- Needed: 1,000 a year.
- It keeps the thin stainless top of an instrument table from sagging. It is fixed to the underside, and the work face above must stay unmarked.
- Datum: centre of the top's underside, z up, x along the table.
- The top's folded edges leave an opening from x = -372.3 to 372.3, through which the part must go straight up. The edges reach down to z = -31.5.
- In width it may use y = -150 to 150.
- Load: 245 N in the middle, handed on to the top's short edges. Its own share of the sag must stay under 1 mm, and 1.5 times the load must leave no set.
- The underside is hosed weekly, so water must run out and a brush must get in.

Depth gives stiffness cheaply, so I fold a hat channel, 25 mm deep, from a laser-cut strip of 1.2 mm stainless 304. It is the same metal as the top, so it can be spot welded. The flanges stand out 18 mm on each side, enough for a row of spots with a flat electrode on the work face, where regraining takes off the faint marks.

The section's second moment is about 18,400 mm⁴. Over 742 mm, 245 N in the middle gives 245 x 742³ / (48 x 193,000 x 18,400) = 0.59 mm. At 1.5 times the load the stress is about 54 MPa.

The length of 742 mm leaves a little over 1 mm at each end as it goes in. A full-depth end would almost close the channel against the table's edge, so the webs slant from 8 mm deep at the end, and the crown stops 35 mm short. A hose or brush enters there and water leaves, all but a film on the level crown.

CAD program (FreeCAD, mm):

```python
"""Top stiffener."""

import FreeCAD as App
import Part
from FreeCAD import Vector

LENGTH = 762
RETURN = 9
HAT_W, HAT_CROWN, HAT_H, HAT_T, HAT_GAP = 100, 64, 25, 1.2, 1  # a hat channel under the top
HAT_TOE, HAT_BACK = 8, 35  # its ends are cut back on a slant, so that a hose or brush gets through it
length = LENGTH - 2 * (RETURN + HAT_GAP)  # it drops in between the returns

outer, inner = HAT_CROWN / 2, HAT_CROWN / 2 - HAT_T  # the two sides of the web
toe, heel = length / 2, length / 2 - HAT_BACK


def edges_at(shape, y, z):
    """The two lengthwise edges at -y and y, at height z."""
    middles = [Vector(0, -y, z), Vector(0, y, z)]
    return [e for e in shape.Edges if any(e.CenterOfMass.distanceToPoint(m) < 0.01 for m in middles)]


profile = [
    (-HAT_W / 2, 0), (-inner, 0), (-inner, HAT_T - HAT_H),
    (inner, HAT_T - HAT_H), (inner, 0), (HAT_W / 2, 0),
    (HAT_W / 2, -HAT_T), (outer, -HAT_T), (outer, -HAT_H),
    (-outer, -HAT_H), (-outer, -HAT_T), (-HAT_W / 2, -HAT_T),
]
wire = Part.makePolygon([Vector(-length / 2, y, z) for y, z in profile + profile[:1]])
hat = Part.Face(wire).extrude(Vector(length, 0, 0))

# inside of the bends, then outside
hat = hat.makeFillet(HAT_T, edges_at(hat, inner, HAT_T - HAT_H) + edges_at(hat, outer, -HAT_T))
hat = hat.makeFillet(2 * HAT_T, edges_at(hat, inner, 0) + edges_at(hat, outer, -HAT_H))

profile = [(toe, -HAT_TOE), (heel, 2 * HAT_T - HAT_H), (heel, -HAT_H), (toe, -HAT_H)]
wire = Part.makePolygon([Vector(x, -HAT_W / 2, z) for x, z in profile + profile[:1]])
slant = Part.Face(wire).extrude(Vector(0, HAT_W, 0))

result = hat.cut(slant).cut(slant.mirror(Vector(0, 0, 0), Vector(1, 0, 0)))
Part.show(result)
```
